An open-frame mains supply sits behind a ventilation grid in a stage light. Something must keep probes, stray wires and drips that enter the grid off its solder side, without choking the air. Datum: centre of the supply; depths from the panel's outer face.
- Panel: inner face at 2.5. The grid covers 53 × 46 mm about the datum, with 430 mm² open.
- Supply: board 76.2 × 50.8, underside at 10, pins reaching down to 7.2. The mains pins are at x = 33.
- Four bosses, 5.9 mm across, carry it at x ±34.9, y ±22.2.
- Two ribs run in y through the bosses' lines, with their tops at 6.5.
- Room: 92 × 75 mm.
- It goes in before the supply, and should need no fasteners of its own.
- 30,000 a year; must resist flame.

Between the ribs' tops and the supply's pins there is 0.7 mm. A sheet of 0.5 mm fits that, lies flat on the ribs, and cannot lift because the pins are just 0.2 above it. Flame-retardant polycarbonate insulates well and cuts cleanly on a steel-rule die.

Four 6.2 mm holes drop over the bosses and locate it, so it needs no screws.

At 86 × 60 it reaches nearly 5 mm past the supply's board on every side, and 10 mm past the mains pins, so nothing coming straight through the grid meets the solder side. The corners are rounded to 4 mm.

Air turns in the 4 mm gap beneath and leaves at the two edges that the ribs do not close. They offer 2 × 68 × 4 = 540 mm², more than the grid's 430, so the sheet is not the bottleneck.

The part in FreeCAD (millimetres):

```python
"""Supply barrier. Shields the supply's solder side from the grid. It lies on the low ribs, with the supply's bosses through it.

The origin is below the supply's centre, on the ribs' tops (depth 6.5); z rises toward the supply.
"""

import FreeCAD as App
import Part
from FreeCAD import Vector

BARRIER_SIZE, BARRIER_T, BARRIER_HOLE = (86, 60, 4), 0.5, 6.2  # length, width and corner radius
SUPPLY_HOLES = [(x, y) for x in (-34.9, 34.9) for y in (-22.2, 22.2)]

length, width, corner_radius = BARRIER_SIZE

plate = Part.makeBox(length, width, BARRIER_T, Vector(-length / 2, -width / 2, 0))
corners = [e for e in plate.Edges if abs(e.Vertexes[0].Z - e.Vertexes[1].Z) > BARRIER_T / 2]
plate = plate.makeFillet(corner_radius, corners)

holes = [Part.makeCylinder(BARRIER_HOLE / 2, BARRIER_T + 2, Vector(x, y, -1)) for x, y in SUPPLY_HOLES]

result = plate.cut(holes)
Part.show(result)
```
